Radio noise escapes between an optical module and the roof of its metal cage unless something conductive bridges the gap, and this piece has to do so each time the module is pushed in. It wraps the top and sides of a cast housing 13.0 mm wide, whose seat for it lies 0.08 below the module's 8.5 top, between x 9.8 and 19.7 from the front face; a cover takes the sides below z 5.0, measured from the underside. Along this seat the housing's top edges are rounded to a radius of 0.6. The housing has a barb on each side at x 14.7, 1.7 long and 0.17 proud, with its holding face at z 6.05, and two pockets 0.7 deep in its top, centred 2.4 either side of the middle from x 12.1 to 17.4. The cage roof is up to 0.45 above the module, and the cage mouth arrives from the rear. 500,000 a year.

The seat allows 0.08, so I take stainless spring strip 301 of that thickness and form it in a progressive die. The collar is a shallow channel from x 9.9 to 19.6 with a window over each barb and 0.1 of play on the holding face.

Two fingers, each 2 wide, do the grounding. They are rooted at the rear, x 17.4, so the arriving cage mouth meets a rising slope and not a free edge. Their crests stand about 0.86 above the top. With 0.45 of room under the roof, each is pressed down by about 0.4.

The tips turn back down toward the housing. Even pressed by 10°, a tip dips only about 0.55 below the collar's seat, which the 0.7 pocket accepts. Slots of 0.3 on both sides free each finger from the sheet round it. The tightest bends have an inside radius of 0.4, five times the thickness, which hard strip can take.

The part in FreeCAD (millimetres):

```python
"""Grounding collar."""

import math

import FreeCAD as App
import Part
from FreeCAD import Vector

WIDE = 13.4
HIGH = 8.5
NOSE_L = 9.8
SHEET = 0.2
SEAT_W = WIDE - 2 * SHEET
SEAM = 0.1
BARB_L = 1.7
BARB_H = 1
BARB_PLAY = 0.15
FOIL, FOIL_R = 0.08, 0.4  # spring strip
COLLAR_END, COLLAR_LOW = 19.6, 5.1
COLLAR_BARB_X = 14.7
COLLAR_BARB_Z = 6.6
FINGER_Y, FINGER_W, FINGER_SLOT, FINGER_R = 2.4, 2, 0.3, 0.8
FINGER_ROOT, FINGER_CREST, FINGER_TIP, FINGER_CUT = 17.4, 14.3, 12.5, 11.9
FINGER_RISE, FINGER_TIP_RISE = 0.9, 0.3
SIDES = (1, -1)


def span(low, high, axis, radius):
    """A box between two opposite corners, its edges along the axis rounded."""
    size = high - low
    box = Part.makeBox(size.x, size.y, size.z, low)
    edges = [e for e in box.Edges if e.tangentAt(e.FirstParameter).cross(axis).Length < 1e-6]
    return box.makeFillet(radius, edges)


def strip(points, thickness, radius, width):
    """A bent strip, from the corners of its middle line, its inside radius and its width vector."""
    normal = Vector(width).normalize()
    section = []
    # up one side of the strip and back down the other
    for line in (points, points[::-1]):
        runs = [(b - a).normalize() for a, b in zip(line, line[1:])]
        sides = [normal.cross(run) * (thickness / 2) for run in runs]
        start, end = line[0] + sides[0], line[-1] + sides[-1]
        for i, corner in enumerate(line[1:-1]):
            bend = radius + thickness / 2
            setback = bend * math.tan(runs[i].getAngle(runs[i + 1]) / 2)
            a = corner - runs[i] * setback + sides[i]
            b = corner + runs[i + 1] * setback + sides[i + 1]
            inward = (runs[i + 1] - runs[i]).normalize()
            centre = corner + inward * math.hypot(bend, setback)
            middle = centre - inward * (a - centre).Length
            section.append(Part.LineSegment(start, a).toShape())
            section.append(Part.Arc(a, middle, b).toShape())
            start = b
        section.append(Part.LineSegment(start, end).toShape())
        section.append(Part.LineSegment(end, line[-1] - sides[-1]).toShape())
    return Part.Face(Part.Wire(section)).extrude(width)


def barb_window(x, z):
    """Edges (front, rear, lower, upper) of the window that snaps over a barb."""
    along, up = BARB_L / 2 + BARB_PLAY, BARB_H / 2 + BARB_PLAY
    return x - along, x + along, z - up, z + up


def finger_line():
    """Middle line (x, z) of a grounding finger, from its root to its tip."""
    z = HIGH - FOIL / 2
    return [(FINGER_ROOT + 0.4, z), (FINGER_ROOT, z), (FINGER_CREST, z + FINGER_RISE), (FINGER_TIP, z + FINGER_TIP_RISE)]


y, z = (SEAT_W + FOIL) / 2, HIGH - FOIL / 2
collar = strip(
    [Vector(NOSE_L + SEAM, v, w) for v, w in [(-y, COLLAR_LOW), (-y, z), (y, z), (y, COLLAR_LOW)]],
    FOIL,
    FOIL_R,
    Vector(COLLAR_END - NOSE_L - SEAM, 0, 0),
)
corners = [
    e for e in collar.Edges
    if e.BoundBox.ZMax < COLLAR_LOW + 0.01 and e.BoundBox.XLength < 0.01
]
collar = collar.makeFillet(0.2, corners)

front, rear, lower, upper = barb_window(COLLAR_BARB_X, COLLAR_BARB_Z)
collar = collar.cut(
    span(Vector(front, -WIDE, lower), Vector(rear, WIDE, upper), Vector(0, 1, 0), 0.1)
)
for s in SIDES:
    opening = span(
        Vector(FINGER_CUT, s * FINGER_Y - FINGER_W / 2 - FINGER_SLOT, HIGH - FOIL),
        Vector(finger_line()[0][0], s * FINGER_Y + FINGER_W / 2 + FINGER_SLOT, HIGH),
        Vector(0, 0, 1),
        0.1,
    )
    finger = strip(
        [Vector(u, s * FINGER_Y - FINGER_W / 2, w) for u, w in finger_line()],
        FOIL,
        FINGER_R,
        Vector(0, FINGER_W, 0),
    )
    collar = collar.cut(opening).fuse(finger)

result = collar.removeSplitter()
Part.show(result)
```
